On a tilted solar row, the cleaning robot hangs on the modules' upper edge by two idle rollers. Please design that roller.

Zero is the glass plane. The roller's axis is upright, 20 mm outward from the inner face of the robot's end plate, and the aluminium module frame, 35 mm deep, should run 17.5 mm inward from that face. If wind or a hand lifts the robot, the roller must catch under the frame; there is free room to 85 mm below the glass and 20 mm in under the frame. The second roller is 176 mm away.

It turns on two sealed bearings, 15 x 32 x 9, with a 10 mm spacer, filling +4 to -24. A fixed shield sits above, its underside at +7, and a 19.5 mm collar comes down to the upper bearing. Under the lower bearing follow a 19 mm spacer, a 24 mm washer and the head of the bolt that holds them all, down to -44; the bolt goes in from below.

A jam presses it on the frame with 800 N. Parts reach 70 C in the sun. 600 a year.

Axis to frame is 20 + 17.5 = 37.5 mm, so the barrel is 75 mm across. I turn it from acetal, which runs on anodised frames without scoring them and needs no grease.

At the bottom is a 100 mm flange, 8 mm thick. It reaches 12.5 mm under the frame, with its upper face 66 mm below the glass. The robot can therefore rise 31 mm before it catches.

Both bearings go in from below against a 2 mm lip, and a circlip follows. The bore is 31.8 mm, a press of 0.2 mm. Acetal outgrows the rings by about 0.003 mm a kelvin, so at 70 C some 0.05 mm of grip is left. Both seats are one bore, cut in one setting.

Below the bearings the roller is hollowed to 40 mm, which gives access to circlip and bolt. The top ends at +6, 1 mm under the shield.

CAD program (build123d, mm):

```python
"""Guide roller."""

import math
from build123d import *

LEAD = 0.5  # lead-in chamfers
BEARING_D = 32
BEARING_W = 9
SPACER_L = 10
LIP_D = 27  # bears on the outer ring only
CLIP_GROOVE = 33.7
CLIP_SLOT = 1.3
STACK = 2 * BEARING_W + SPACER_L  # two bearings and their spacer
ROLLER_D, ROLLER_FLANGE, ROLLER_FLANGE_T, ROLLER_TOP, ROLLER_H, ROLLER_EDGE = 75, 100, 8, 6, 80, 1.5
ROLLER_LIP, ROLLER_SEAT, ROLLER_HOLLOW = 2, 33, 40
ROLLER_PRESS = 0.2  # acetal outgrows the rings by 0.003 a kelvin, and grips them up to 80 C
ROLLER_BEARING = ROLLER_TOP - ROLLER_LIP


def outline(points):
    """A face through corner points (x, y) or (x, y, radius)."""
    with BuildSketch() as face:
        Polygon(*[p[:2] for p in points], align=None)
        for radius in sorted({p[2] for p in points if len(p) > 2}):
            corners = [p[:2] for p in points if p[2:] == (radius,)]
            fillet([v for v in face.vertices() if any(math.dist((v.X, v.Y), c) < 1e-6 for c in corners)], radius)
    return face.sketch


def half_section(points):
    """The face (radius, z) that is revolved about Z."""
    return Plane.XZ * outline(points)


def roller(outside):
    """The outside runs from the bottom up. Both bearings go in from below, against a lip."""
    seat, groove, hollow = (BEARING_D - ROLLER_PRESS) / 2, CLIP_GROOVE / 2, ROLLER_HOLLOW / 2
    bottom, clip, mouth = outside[0][1], ROLLER_BEARING - STACK, ROLLER_BEARING - ROLLER_SEAT
    with BuildPart() as body:
        revolve(half_section([(hollow + LEAD, bottom), *[(*corner, ROLLER_EDGE) for corner in outside], (LIP_D / 2, ROLLER_TOP), (LIP_D / 2, ROLLER_BEARING),
                              (seat, ROLLER_BEARING), (seat, clip), (groove, clip), (groove, clip - CLIP_SLOT), (seat, clip - CLIP_SLOT), (seat, mouth + LEAD),
                              (seat + LEAD, mouth), (hollow, mouth), (hollow, bottom + LEAD)]), Axis.Z)
    return body.part


barrel, flange, bottom = ROLLER_D / 2, ROLLER_FLANGE / 2, ROLLER_TOP - ROLLER_H

result = roller([(flange, bottom), (flange, bottom + ROLLER_FLANGE_T), (barrel, bottom + ROLLER_FLANGE_T), (barrel, ROLLER_TOP)])
```
